On each side of a battery gripper a swing clamp holds the module by its mounting ear. The gripper's side frame doesn't reach far enough forward to take the clamp, so this part has to bridge the gap.

- Datum: midway between two M10 threads, 40 apart in a level row, in the frame's outer face.
- There the frame is an upright 15 mm plate that ends 50 ahead of the datum and 64 behind it.
- The clamp's body is 52 high and starts 53 ahead. Four M6 screws pass through it, at 24 by 36, centred 73 ahead and level with the datum.
- The clamp pulls along the row with 630 N. The ear's reaction acts 28 mm inward from this part's middle plane.
- The M10 heads must stay reachable with the clamp in place.
- It hangs on a robot, so keep it light. Make 1000 a year.

A flat plate on the frame's outer face can simply run on past its edge. I make it from 6061 aluminium, laser-cut, 148 by 100 and 8 thick. It lies on the frame for 100 mm and stands 48 mm out over the gap, which takes in the clamp's four screws.

The pull bends it where the frame ends: 630 N × 28 mm = 17.6 Nm, over a section 100 by 8. That is about 17 MPa, so 8 mm is plenty for strength, and it gives the M6 threads 8 mm of grip. They go right through, and the same plate fits left and right.

The two 11 mm holes for the M10 screws lie behind the clamp's body. The nearer head ends 25 mm short of it, so a key gets in. Tumbling breaks the edges.

CAD program (build123d, mm):

```python
"""Clamp plate. x runs ahead and y up; the datum, midway between the two M10 holes, is at (-290, -415)."""

import math
from typing import NamedTuple
from build123d import *

PITCH = {3: 0.5, 4: 0.7, 5: 0.8, 6: 1, 8: 1.25, 10: 1.5, 12: 1.75, 14: 2, 16: 2, 20: 2.5}
CLEAR = {3: 3.4, 4: 4.5, 5: 5.5, 6: 6.6, 8: 9, 10: 11, 12: 13.5, 14: 15.5, 16: 17.5, 20: 22}  # ISO 273
X, Y, Z = Vector(1, 0, 0), Vector(0, 1, 0), Vector(0, 0, 1)
SIDES = (-1, 1)


def on(at, way):
    """The plane through a point that looks one way; its x is toward X, or Y if it looks along X."""
    toward = Y if abs(way.X) > 0.9 else X
    return Plane(origin=at, x_dir=toward - way * toward.dot(way), z_dir=way)


def grid(wide, high):
    return [(i * wide / 2, j * high / 2) for i in SIDES for j in SIDES]


def outline(*corners):
    """A face through corners (x, y) or (x, y, radius)."""
    points, edges, ends = [Vector(c[0], c[1]) for c in corners], [], []
    for k, (corner, p) in enumerate(zip(corners, points)):
        a, b = (points[k - 1] - p).normalized(), (points[(k + 1) % len(points)] - p).normalized()
        if len(corner) < 3:
            ends.append((p, None, p))
            continue
        half = math.acos(a.dot(b)) / 2
        back = corner[2] / math.tan(half)
        ends.append((p + a * back, p + (a + b).normalized() * corner[2] * (1 / math.sin(half) - 1), p + b * back))
    for (start, middle, end), following in zip(ends, ends[1:] + ends[:1]):
        if middle is not None:
            edges.append(Edge.make_three_point_arc(start, middle, end))
        if (following[0] - end).length > 1e-6:
            edges.append(Edge.make_line(end, following[0]))
    return Face(Wire(edges))


def oblong(x0, x1, y0, y1, r):
    return outline((x0, y0, r), (x1, y0, r), (x1, y1, r), (x0, y1, r))


def prism(face, plane, long):
    return Solid.extrude(plane * face, plane.z_dir * long)


def spun(*corners, at=(0, 0, 0), way=Z):
    """A solid of revolution from corners (radius, height) or (radius, height, fillet)."""
    return Solid.revolve(on(at, way).location * (Plane.XZ * outline(*corners)), 360, Axis(at, way))


class Seat(NamedTuple):
    """A round face or bore: its floor's centre, the way it opens, its diameter and depth, and what is left in its middle."""
    at: tuple
    way: Vector
    d: float
    deep: float
    middle: float = 0
    lead_in: float = 0

    def solids(self):
        r, c = self.d / 2, self.lead_in
        mouth = [(r, self.deep - c), (r + c + 1, self.deep + 1)] if c else [(r, self.deep)]
        return [spun((self.middle / 2, 0), (r, 0), *mouth, (self.middle / 2, mouth[-1][1]), at=self.at, way=self.way)]


class Pad(NamedTuple):
    """A milled face or pocket with round corners."""
    at: tuple
    way: Vector
    wide: float
    high: float
    deep: float
    corner: float = 11

    def solids(self):
        return [prism(oblong(-self.wide / 2, self.wide / 2, -self.high / 2, self.high / 2, self.corner), on(self.at, self.way), self.deep)]


class Holes(NamedTuple):
    """Drilled, tapped or reamed holes in a face; sink is the diameter and height of a counterbore or spot face above that face."""
    at: tuple
    way: Vector
    spots: list
    d: float
    deep: float
    tapped: bool = False
    sink: tuple = ()
    reamed: bool = False

    @property
    def drill(self):
        """The drill's diameter, and the depth of its full diameter."""
        return (self.d - PITCH[self.d], self.deep + 2.5 * PITCH[self.d]) if self.tapped else (self.d, self.deep)

    def places(self, lift=0):
        return [on(self.at, self.way).location * Pos(u, v, lift) for u, v in self.spots]

    def solids(self):
        d, deep = self.drill
        wall = [(0, -deep - d / 2 * math.tan(math.radians(31 if self.reamed else 20))), (d / 2, -deep)]
        wall += [(d / 2, -self.deep), (self.d / 2, -self.deep)] if self.tapped else []
        wall += [(self.d / 2, 0), (self.sink[0] / 2, 0), (self.sink[0] / 2, self.sink[1])] if self.sink else [(self.d / 2, 1)]
        hole = spun(*wall, (0, wall[-1][1]))
        return [place * hole for place in self.places()]


def tapped(at, way, spots, d, deep, sink=()):
    return Holes(at, way, spots, d, deep, True, sink)


def machine(features):
    """Cuts faces and bores, then holes."""
    for kinds in ((Seat, Pad), Holes):
        if solids := [solid for f in features if isinstance(f, kinds) for solid in f.solids()]:
            add(solids, mode=Mode.SUBTRACT, clean=False)


CLAMP_PLATE_SPOTS = [(-310, -415), (-270, -415)]
SMALL_THICK = 8
CLAMP_AT, CLAMP_SPOTS = (-217, CLAMP_PLATE_SPOTS[0][1]), grid(24, 36)
CLAMP_THREADS = tapped((*CLAMP_AT, SMALL_THICK), Z, CLAMP_SPOTS, 6, SMALL_THICK + 2)
face = oblong(-340, -192, CLAMP_AT[1] - 50, CLAMP_AT[1] + 50, 6)
thick = SMALL_THICK
holes = [(CLEAR[10], CLAMP_PLATE_SPOTS)]
windows = ()
features = [CLAMP_THREADS]

with BuildPart() as piece:
    with BuildSketch():
        add(face)
        for d, spots in holes:
            with Locations(*spots):
                Circle(d / 2, mode=Mode.SUBTRACT)
        for window in windows:
            add(window, mode=Mode.SUBTRACT)
    extrude(amount=thick)
    machine(features)

result = piece.part
```
